- Landing place for a slide's end stop, set in aluminium.
- Datum: the aluminium face round the seat. Seats are 13 mm bores: one blind and 11 mm deep, the other 12 mm and open behind.
- At first touch a plastic buffer's tip is 3 mm below the datum. It is 8 mm across with a 1 mm tip radius, and swells to 8.6 under load.
- At that moment the stop's hard steel nose, 14.5 mm across, is 4.5 mm above the datum. It needs 1.5 mm of air to this part, and strikes it in overload.
- A moving roof passes 8.5 mm from the axis.
- Loads: 0.5 J each stroke; 982 N static.
- 3,000 a year.

Aluminium would dent under the nose, so a hard insert takes the blows. Stainless 420 is turned, hardened to about 50 HRC, then ground on its seat and striking face; it needs no plating that blows could chip off.

The nose is 4.5 mm up and needs 1.5 mm of air, so the collar is 3 mm thick. It is 16 mm across: wider than the nose, yet 0.5 mm under the roof. Its underside also carries the load onto the aluminium: outside the seat's 0.4 mm lead-in that ring measures 51 mm², so 982 N press on it with 19 MPa, which aluminium bears easily.

The pocket is 6 mm deep from the collar's face, which puts its floor where the buffer's tip arrives. Its 9.2 mm width leaves room for swelling, and a 0.8 mm root radius avoids a sharp corner.

The shank is 10 mm long and 0.04 mm oversize for a press fit. A 2 mm hole through the floor lets trapped air out of the blind seat.

The model, in build123d:

```python
"""Stop cup."""

import math
from build123d import *

LEAD = 0.4  # lead-in of seats and holes
DRILL_POINT = 118
CUP_D, CUP_L, CUP_PRESS = 13, 10, 0.04
COLLAR_D, COLLAR_T = 16, 3
CUP_DEPTH, CUP_VENT, CUP_ROOT = 6, 2, 0.8
POCKET_D = 9.2  # the buffer swells to 8.6
LOW = (Align.CENTER, Align.CENTER, Align.MIN)
HIGH = (Align.CENTER, Align.CENTER, Align.MAX)


def point_length(d):
    return d / 2 / math.tan(math.radians(DRILL_POINT / 2))


def half_section(points):
    """The half section of a round piece about z, through (diameter, z) points."""
    with BuildSketch(Plane.XZ) as section:
        with BuildLine():
            Polyline([(d / 2, z) for d, z in points], close=True)
        make_face()
    return section.sketch


def stepped_hole(*steps, lead=LEAD, point=False):
    """What a hole of (diameter, depth) steps takes away below z = 0, with a lead-in at its mouth."""
    mouth = steps[0][0]
    outline, top = [(0, 0), (mouth + 2 * lead, 0)] if lead else [(0, 0)], lead
    for d, depth in steps:
        outline += [(d, -top), (d, -depth)]
        top = depth
    outline.append((0, -top - point * point_length(steps[-1][0])))
    with BuildPart() as hole:
        revolve(half_section(outline), Axis.Z)
    return hole.part


def rims(part, z, d):
    """The round edge of diameter d at height z."""
    return part.edges().filter_by(GeomType.CIRCLE).filter_by(lambda e: abs(e.radius - d / 2) < 1e-4 and abs(e.arc_center.Z - z) < 1e-4)


with BuildPart() as cup:
    Cylinder(COLLAR_D / 2, COLLAR_T, align=LOW)
    Cylinder((CUP_D + CUP_PRESS) / 2, CUP_L, align=HIGH)
    chamfer(rims(cup, COLLAR_T, COLLAR_D) + rims(cup, -CUP_L, CUP_D + CUP_PRESS), LEAD)
    with Locations((0, 0, COLLAR_T)):
        add(stepped_hole((POCKET_D, CUP_DEPTH), (CUP_VENT, COLLAR_T + CUP_L)), mode=Mode.SUBTRACT)
    fillet(rims(cup, COLLAR_T - CUP_DEPTH, POCKET_D), CUP_ROOT)

result = cup.part
```
